A mower's deck moves up and down on two upright rods. Each rod slides in a steel guide tube, and this part holds that tube beside the frame. Datum: the rod's axis.

- Guide tube: 42 mm outside diameter, 120 mm long. Its upper end is level with the part's top, and it hangs down beside the frame rail.
- Frame rail: 40 mm wide, middle line 72 mm outboard, flat on top. Two M8 bolts pass through it, 72 mm outboard and 22 mm ahead of and behind the axis.
- The lift's levers move just below the level of the rail's top, so apart from the tube nothing may reach below it.
- On a steep bank, with shocks, the deck pushes sideways with 0.76 kN, up to 285 mm below the rail's top.
- Rain and mud. We need 100 a year.

With no room below the rail's top, ribs underneath are out, and I make the part a thick flat plate that bridges from rail to tube.

About the middle of the plate's thickness, the side push makes 0.76 kN x 292 mm = 222 N m. At the rail's edge the plate is 72 mm wide; at 15 mm thickness that gives 2.7 cm³ and 82 MPa. An 8 mm plate would see 286 MPa, too close to S355's yield for a shock load.

The tube goes through a 42.3 mm hole and is welded in. About 11 mm of plate remain round it on the inboard side and 15 mm ahead and behind.

The outline is laser cut, with 16 mm corners inboard and 6 mm corners on the rail. The two 9 mm bolt holes are small for 15 mm plate, so they are drilled in a jig.

The part in CadQuery (millimetres):

```python
"""Guide bracket."""

import cadquery as cq

CLEAR = {3: 3.4, 4: 4.5, 5: 5.5, 6: 6.6, 8: 9, 10: 11, 12: 13.5}  # clearance holes, ISO 273
RAIL_X = 430
GUIDE_X = 358
GUIDE_TUBE = 42
GUIDE_BOLT = 22
BRACKET_T = 15


def make_guide_bracket():
    reach = RAIL_X - GUIDE_X
    return (
        cq.Workplane("XY")
        .moveTo(-32, -36)
        .lineTo(reach + 16, -36)
        .lineTo(reach + 16, 36)
        .lineTo(-32, 36)
        .close()
        .extrude(BRACKET_T)
        .edges("|Z and <X")
        .fillet(16)
        .edges("|Z and >X")
        .fillet(6)
        .cut(cq.Workplane("XY").circle(GUIDE_TUBE / 2 + 0.15).extrude(BRACKET_T))
        .cut(
            cq.Workplane("XY")
            .pushPoints([(reach, -GUIDE_BOLT), (reach, GUIDE_BOLT)])
            .circle(CLEAR[8] / 2)
            .extrude(BRACKET_T)
        )
    )


result = make_guide_bracket()
```
